- Seals a screw cap on a drone's pesticide tank, closed by hand at every refill.
- Datum: the common axis of cap and neck.
- Neck mouth: a flat plastic ring, 90 mm in the bore and 103 mm outside. It is a hollow moulding, so it isn't quite flat.
- Cap: a flat floor inside, and a bore of 103.8 mm beside it. The seal must stay in there when the cap is off.
- Screwed down, cap and neck are 2 mm apart.
- The seal turns against the neck as the cap is tightened.
- Liquid: water with pesticide or fertiliser, almost without pressure.
- Needed: 800 a year.

An uneven neck and hand tightening call for something soft. Solid rubber would need far more force to follow the gaps. There is hardly any pressure to hold, so closed-cell foam is enough, and it doesn't soak up the liquid.

I take 3 mm sheet. In the 2 mm space it is squeezed by a third, which a hand can manage, and it still fills the low spots of the neck.

The ring is 104.3 mm outside, half a millimetre over the cap's bore, so it holds itself in the cap without glue and can be replaced. Its bore is 90 mm like the neck's. It covers the whole flat and doesn't hang into the filler. A steel-rule die cuts it in one stroke.

The model, in CadQuery:

```python
"""Cap seal."""

import cadquery as cq

FILLER_D = 103
FILLER_BORE = 90
CAP_BORE = FILLER_D + 1.6  # at the cap's thread; beside the floor, where the seal sits, it is 0.8 narrower
CAP_SEAL = (CAP_BORE - 0.3, FILLER_BORE, 3)


def make_ring(outside, bore, thickness):
    """A plain washer, seal, spacer or bearing ring, standing on z = 0."""
    ring = cq.Workplane("XY").circle(outside / 2)
    if bore:
        ring = ring.circle(bore / 2)
    return ring.extrude(thickness)


result = make_ring(*CAP_SEAL)
```
